Every swinging member of a sweeper's front brush gear is a 40 mm square steel tube with a 4 mm wall that turns on a 20 mm pin. This part forms the hub and is welded across the tube.

- It takes two flanged, PTFE-lined bushes: 20 mm bore, 23 mm outside, flange 30 mm across and 1.5 mm thick. Each reaches 15 mm in from its end.
- Hub and flanges together turn in a gap of 50 mm and need 1 mm of end play.
- The worst tilting moment, from a 12 kg brush arm 320 mm long in a threefold shock, is 113 N m.
- The bushes need a round bore in line from end to end, although welding distorts it.
- The finished frame is powder-coated.

Four in each machine, so 800 a year.

The length follows from the gap: 50 less two 1.5 mm flanges and 1 mm of play leaves 46 mm. It stands 3 mm proud of the tube on each side, which gives room for a weld all round.

The outside is 30 mm, the same as the bush flange, so the flange is backed to its rim. The wall is then 3.5 mm, and 5 mm of the tube remains on either side of the hole.

The bushes' middles are 32.5 mm apart, so 113 N m puts 3.5 kN on each. Over 20 × 16.5 mm that is about 11 MPa, light for a lined bush.

The bore is 23 mm with a 0.5 mm lead-in at both ends, so the bushes start straight. I turn it from S235 hollow bar a little under size and ream it right through after welding. That removes the distortion and puts both seats in line. For powder coating the bore is plugged and the end faces are masked, as a coat of 0.1 mm would take 0.2 mm off the bore; the bushes are pressed in afterwards.

The model, in FreeCAD:

```python
"""Sleeve."""

import math
import FreeCAD as App
import Part
from FreeCAD import Vector

SLEEVE_D = 30
SLEEVE_L = 46
PIN_D = 20
BUSHES = {10: (12, 9, 18, 1), 16: (18, 17, 24, 1), 20: (23, 16.5, 30, 1.5)}  # bore: outside, length, flange and its thickness


def spin(profile):
    """Revolves (radius, z) about z."""
    points = [Vector(r, 0, z) for r, z in profile]
    face = Part.Face(Part.makePolygon(points + points[:1]))
    return face.revolve(Vector(0, 0, 0), Vector(0, 0, 1), 360)


def mouth(d, z0, z1, lead=0.5):
    """Corners of a bore that opens at z1 in a lead-in."""
    way = math.copysign(lead, z1 - z0)
    return [(d / 2, z0), (d / 2, z1 - way), (d / 2 + lead, z1)]


def sleeve_profile(under=0):
    """It is turned under size, and reamed for its bushes once it is welded in."""
    bore, lead = BUSHES[PIN_D][0] - under, 0.5 + under / 2
    return [*mouth(bore, 0, SLEEVE_L / 2, lead)[1:], (SLEEVE_D / 2, SLEEVE_L / 2), (SLEEVE_D / 2, -SLEEVE_L / 2), *mouth(bore, 0, -SLEEVE_L / 2, lead)[:0:-1]]


profile = sleeve_profile()

result = spin(profile)
Part.show(result)
```
